This is the frame and upper grip of a pair of locking pliers. Datum: main pivot, x along the adjusting screw toward its knob, y toward the handle's back.

- A 7 mm jaw plate turns at the origin on a 5.85 mm rivet, with 0.15 mm of play a side.
- A fixed jaw's 7.2 mm tang enters from the front and is brazed in. Its 2.9 mm locating pin is at (−19.3, 2.7).
- A link 6 mm thick, with a 10.4 mm ball end, slides on the x axis from x = 80 to 107. A 10 mm cross pin through the ball must keep it in; the link leaves toward −y.
- An M8 × 1.25 screw runs on the x axis. At its outermost setting its thread starts at x = 114.4; its knob comes in to x = 132.
- A spring hooks on at (53.9, 3.2) and pulls 23 N.
- Worst load at the ball: 11.3 kN along x and 3.9 kN toward the back.
- Held in the hand, in damp and oil. 50,000 a year.

One piece has to guide the ball, hold the thread and take bending, so I form it all from 2.5 mm C45 sheet. It is blanked, pressed to a round-backed channel and pierced, then curled round a mandrel while soft.

The cheeks stand 7.3 mm apart inside, which gives the jaw its play and the tang 0.05 mm a side for braze. Behind, the channel becomes a tube of 10.5 mm bore, so the 10.4 mm ball bears across its round back under the 3.9 kN. The edges curl in to a 6.5 mm slot: the link passes, and the 10 mm pin laps each lip by 1.75 mm.

The tube necks down to an 11.8 mm barrel ending at x = 126. That leaves 11 mm of full thread, all of it engaged at the outermost setting. The barrel's seam is brazed before tapping.

A 2.5 mm wide tab lanced from the back takes the spring. The handle is hardened up to the neck for bending, and the barrel stays soft. Nickel keeps off rust.

The part in FreeCAD (millimetres):

```python
"""Fixed handle."""

import math

import FreeCAD as App
import Part
from FreeCAD import Vector

BITE_ANGLE = 7                                  # the line on which the jaws meet, against the screw
PIVOT_HOLE = 6
PIN_HOLE = 3
PLATE = 7
JAW_PIN = (-18.8, 5)
FIXED_SHEET = 2.5
SIDE_PLAY = 0.15                                # set on a shim, jaw by jaw, as the rivet draws the walls in
BRAZE_GAP = 0.05
LINK = 6                                        # the toggle link's thickness
CHEEKS = PLATE + 2 * (SIDE_PLAY + FIXED_SHEET)
TUBE = 15.5
BARREL_D = 11.8
OPEN_X, TUBE_X, NECK_X, BARREL_X, END_X = 62, 74, 109, 115, 126
FIXED_BACK = [(-27, 14.7, CHEEKS), (-18, 15, CHEEKS), (-9, 14.3, CHEEKS), (0, 12.9, CHEEKS), (11, 10.9, CHEEKS), (22, 9.3, 13),
              (33, 8.3, 14.4), (44, 7.85, 15.4), (53, TUBE / 2, TUBE), (OPEN_X, TUBE / 2, TUBE)]
LIPS = [(x, TUBE / 2, TUBE, belly) for x, belly in ((OPEN_X, -14.2), (68, -9.4), (TUBE_X, -7.9))]   # the walls turn in over the tail pin
NECK_R, BARREL_R = 8, 4                         # the neck's two blends
FIXED_SIDE = [(END_X, 17, 0), (-24.9, 17, 0), (-22.5, -1, 22), (-13.5, -15.6, 12), (6, -10.5, 60), (29, -7.5, 100), (47, -6.6, 100),
              (OPEN_X, -6.4, 0), (TUBE_X, -7.2, 0), (106, -7.2, 4), (NECK_X, -5.1, 2), (113.5, -6.6, 0), (END_X, -6.6, 0)]
SLOT, SLOT_END = LINK + 0.5, 112
TAB, TAB_LENGTH, TAB_WIDTH, TAB_ANGLE = (50.5, 7.6), 7, 2.5, 60
THREAD = 8

FIXED_ROWS = [(*row, -40) for row in FIXED_BACK]


def outline(rows):
    """A face through rows of (x, y, corner radius); the last corner is sharp."""
    points = [Vector(x, y, 0) for x, y, radius in rows]
    edges = []
    last = points[-1]
    for i, (x, y, radius) in enumerate(rows):
        corner = points[i]
        start = end = corner
        if radius:
            before = (points[i - 1] - corner).normalize()
            after = (points[(i + 1) % len(points)] - corner).normalize()
            half = before.getAngle(after) / 2
            start = corner + before * (radius / math.tan(half))
            end = corner + after * (radius / math.tan(half))
            middle = corner + (before + after).normalize() * (radius / math.sin(half) - radius)
        edges.append(Part.makeLine(last, start))
        if radius:
            edges.append(Part.Arc(start, middle, end).toShape())
        last = end
    return Part.Face(Part.Wire(edges))


def even(rows, step=3):
    """Rows at even steps along x, on curves that pass through the given ones and never overshoot them."""
    xs = [row[0] for row in rows]
    rates = [[(v - u) / (b[0] - a[0]) for u, v in zip(a, b)] for a, b in zip(rows, rows[1:])]
    slopes = [rates[0], *([2 * p * q / (p + q) if p * q > 0 else 0 for p, q in zip(a, b)] for a, b in zip(rates, rates[1:])), rates[-1]]
    count = round((xs[-1] - xs[0]) / step)
    for x in (xs[0] + (xs[-1] - xs[0]) * i / count for i in range(count + 1)):
        k = min(sum(start <= x for start in xs), len(xs) - 1)
        h = xs[k] - xs[k - 1]
        t = (x - xs[k - 1]) / h
        yield [a + (b - a) * t * t * (3 - 2 * t) + h * t * (1 - t) * (p - (p + q) * t) for a, b, p, q in zip(rows[k - 1], rows[k], slopes[k - 1], slopes[k])]


def channel(rows, wall=0):
    """A loft through rows of (x, back, width, belly), round at back and belly; with a wall, the room inside it."""
    sections = []
    for x, back, width, belly in even(rows):
        r = width / 2 - wall
        a, b = back - width / 2, belly + width / 2
        sections.append(Part.Wire([
            Part.Arc(Vector(x, a, -r), Vector(x, a + r, 0), Vector(x, a, r)).toShape(),
            Part.makeLine(Vector(x, a, r), Vector(x, b, r)),
            Part.Arc(Vector(x, b, r), Vector(x, b - r, 0), Vector(x, b, -r)).toShape(),
            Part.makeLine(Vector(x, b, -r), Vector(x, a, -r)),
        ]))
    return Part.makeLoft(sections, True, False, False, 8)


def neck(wall=0):
    """The fixed handle's tube, neck and barrel; with a wall, the room inside them."""
    tube, barrel, end = TUBE / 2 - wall, BARREL_D / 2 - wall, END_X + 2
    half = outline([(TUBE_X, 0, 0), (end, 0, 0), (end, barrel, 0), (BARREL_X, barrel, BARREL_R + wall), (NECK_X, tube, NECK_R - wall), (TUBE_X, tube, 0)])
    return half.revolve(Vector(0, 0, 0), Vector(1, 0, 0), 360)


def tab():
    """The window in the fixed handle's back, and the spring's tab that is lanced from it and bent in"""
    window = Part.makeBox(TAB_LENGTH, 4 * FIXED_SHEET, TAB_WIDTH, Vector(0, -2 * FIXED_SHEET, -TAB_WIDTH / 2))
    tongue = Part.makeBox(TAB_LENGTH, FIXED_SHEET, TAB_WIDTH, Vector(0, -FIXED_SHEET, -TAB_WIDTH / 2))
    tongue = tongue.rotated(Vector(0, 0, 0), Vector(0, 0, 1), -TAB_ANGLE)
    return window.translated(Vector(*TAB, 0)), tongue.translated(Vector(*TAB, 0))


window, tongue = tab()
handle = channel(FIXED_ROWS).fuse(channel(LIPS)).fuse(neck())
handle = handle.cut(channel(FIXED_ROWS, FIXED_SHEET)).cut(channel(LIPS, FIXED_SHEET)).cut(neck(FIXED_SHEET))

side = outline(FIXED_SIDE).translated(Vector(0, 0, -TUBE)).extrude(Vector(0, 0, 2 * TUBE))
handle = handle.common(side)

# the link's way between the lips, and the barrel's brazed seam
r = SLOT / 2
x1, x2 = OPEN_X + r, SLOT_END - r
link_way = Part.Face(Part.Wire([
    Part.makeLine(Vector(x1, 0, -r), Vector(x2, 0, -r)),
    Part.Arc(Vector(x2, 0, -r), Vector(SLOT_END, 0, 0), Vector(x2, 0, r)).toShape(),
    Part.makeLine(Vector(x2, 0, r), Vector(x1, 0, r)),
    Part.Arc(Vector(x1, 0, r), Vector(OPEN_X, 0, 0), Vector(x1, 0, -r)).toShape(),
])).extrude(Vector(0, -TUBE, 0))
seam = Part.makeBox(END_X, TUBE, BRAZE_GAP, Vector(NECK_X, -TUBE, -BRAZE_GAP / 2))
handle = handle.cut(link_way).cut(seam)

handle = handle.cut(window).fuse(tongue)

pivot_hole = Part.makeCylinder(PIVOT_HOLE / 2, 2 * TUBE, Vector(0, 0, -TUBE))
pin_hole = Part.makeCylinder(PIN_HOLE / 2, 2 * TUBE, Vector(*JAW_PIN, -TUBE))
pin_hole = pin_hole.rotated(Vector(0, 0, 0), Vector(0, 0, 1), BITE_ANGLE)
thread = Part.makeCylinder(THREAD / 2, END_X - NECK_X, Vector(NECK_X, 0, 0), Vector(1, 0, 0))

result = handle.cut(pivot_hole).cut(pin_hole).cut(thread).removeSplitter()
Part.show(result)
```
